- This ring carries a hot pan in a plastic housing, centres it, and keeps spilt liquid out of the electrics below.
- Oval plan: radii about x ±18, z in mm from the bench.
- Housing: a ledge at z 179 from radius 117 to 118.2. The wall above it flares to 118.5 at z 189.
- Pan: flange underside at z 195; neck of radius 112.2 at z 193, growing 0.5 when hot; a turned-down lip from radius 119 outward, with its edge at z 192.
- Warm air from inside must escape at 48, 132, 237 and 303°, where the housing has notches 50 wide with floors at z 184. Liquid that runs under the lip must not come in there.
- Load: 95 N down, spread round the ring.
- Pan at 180 °C; silicone oil, water, ethanol.
- 4,000 needed a year.

Hot oil and a 180 °C pan rule out most rubbers. FKM stands both, and a pressed ring has no joint to leak.

- It is 16.2 mm high in a 16 mm space, so the pan always squeezes it. Its foot covers the whole 1.2 mm ledge and seals there.
- The inner nose, at radius 112.8, leaves about 0.65 mm round the pan's neck. That centres the pan, yet gives room for its 0.5 mm of growth.
- The section is widest at z 190. The mould parts there, so no flash falls on the sealing foot.
- At each of the four notches the nose is cut back to radius 114.8 and the top lowered to z 192.5, over 22 degrees. Air passes through a slot 2.5 mm high under the flange. This weir stands 0.5 mm above the edge of the pan's lip, so drips leave by the notch first.

CAD program (OpenSCAD, mm):

```openscad
// Rim collar. The black ring behind the notches. It carries and centres the pan, keeps its heat off the housing, and seals on the ledge.
// Spills stay outside it and drain by the notches; warm air leaves over a weir at each, above the edge of the pan's lip.

$fn = 360;

END = 18;
TOP_R = 121.5;
LEDGE_Z = 179;  // the rim collar stands on it
LEDGE_R = [117, 118.2];
NOTCH_ANGLES = [48, 132, 237, 303];
PAN_T = 2;
PAN_TOP = 197;
COLLAR_WIDEST_Z = 190;
COLLAR_TOP = PAN_TOP - PAN_T + 0.2;  // drawn uncompressed
COLLAR = [
    [115.7, LEDGE_Z],
    [LEDGE_R[1], LEDGE_Z],
    [118.5, COLLAR_WIDEST_Z],
    [117.2, 192],
    [117.2, COLLAR_TOP],
    [114, COLLAR_TOP],
    [112.8, 193],
    [112.8, COLLAR_WIDEST_Z],
    [115.6, 185]
];
WEIR_R = 114.8;
WEIR_Z = 192.5;
WEIR_ANGLE = 22;

// A section, drawn as radius and height, run round the oval plan.
module oval() {
    for (a = [0, 180])
        rotate(a) {
            translate([END, 0, 0])
                rotate(-90)
                    rotate_extrude(angle = 180)
                        children();
            rotate([90, 0, 90])
                linear_extrude(height = 2 * END, center = true)
                    children();
        }
}

module ring(rows) {
    oval() polygon(rows);
}

// The middle of the half round on that side, with x pointing outward at the angle.
module on_round(angle) {
    translate([cos(angle) > 0 ? END : -END, 0, 0])
        rotate(angle)
            children();
}

module vent() {
    rotate_extrude(angle = WEIR_ANGLE)
        polygon([
            [110, LEDGE_Z],
            [WEIR_R, LEDGE_Z],
            [WEIR_R, WEIR_Z],
            [TOP_R, WEIR_Z],
            [TOP_R, PAN_TOP],
            [110, PAN_TOP]
        ]);
}

difference() {
    ring(COLLAR);
    for (a = NOTCH_ANGLES)
        on_round(a - WEIR_ANGLE / 2)
            vent();
}
```
